- Joins a truck's sensor column to the top of its body, so that the finished column can be bolted on and taken off.
- Datum: the column's centre, x forward.
- Column: steel tube, 100 mm along x, 200 mm across, 5 mm wall.
- Body top: flat 15 mm plate from x -55 to +65, with M10 threads at x -30 and +20, y ±128.
- About ten sensor cables rise through an opening in the body top, x -35 to +25, y ±70.
- Load: 60 kg of column and sensors, centred 300 mm behind the datum, with shocks of three times that.
- 200 a year, painted with the column.

The weight hangs to the rear, so the joint tips about its rear edge, 55 mm behind the column's centre. The moment is 589 N x 0.245 m = 144 N·m. It puts 0.87 kN on each front bolt, or 2.6 kN in a shock, which is light work for M10.

A laser-cut plate of 12 mm S235 is welded under the tube. It measures 115 x 300 mm and leaves 5 mm behind the tube and 10 mm in front for the weld. Across the truck it runs 50 mm past the tube on each side, where the bolts stand clear of the weld and a key can reach them.

The cable window is 60 x 140 mm with 15 mm corners, in line with the one below. It lies wholly inside the tube's bore, so the tube's wall stands on solid plate all round.

The part in CadQuery (millimetres):

```python
"""Column base. x is measured from the truck's origin: the column's centre, the brief's datum, is at x = 710."""

import cadquery as cq

BODY_FRONT = 775
TOWER_X = 655
COLUMN_X = 710
COLUMN_BASE_T = 12
COLUMN_BOLTS = [(COLUMN_X + x, y) for x in (-30, 20) for y in (-128, 128)]
CLEAR = {3: 3.4, 4: 4.5, 5: 5.5, 6: 6.6, 8: 9, 10: 11, 12: 13.5, 16: 17.5, 20: 22}


def block(x0, x1, y0, y1, z0, z1, radius):
    return (
        cq.Workplane("XY")
        .box(x1 - x0, y1 - y0, z1 - z0, centered=False)
        .edges("|Z")
        .fillet(radius)
        .translate((x0, y0, z0))
    )


bolt_holes = cq.Workplane("XY").pushPoints(COLUMN_BOLTS).circle(CLEAR[10] / 2).extrude(COLUMN_BASE_T)

base = (
    block(TOWER_X, BODY_FRONT - 5, -150, 150, 0, COLUMN_BASE_T, 8)
    .cut(bolt_holes)
    .cut(block(COLUMN_X - 35, COLUMN_X + 25, -70, 70, 0, COLUMN_BASE_T, 15))
)

result = base
```
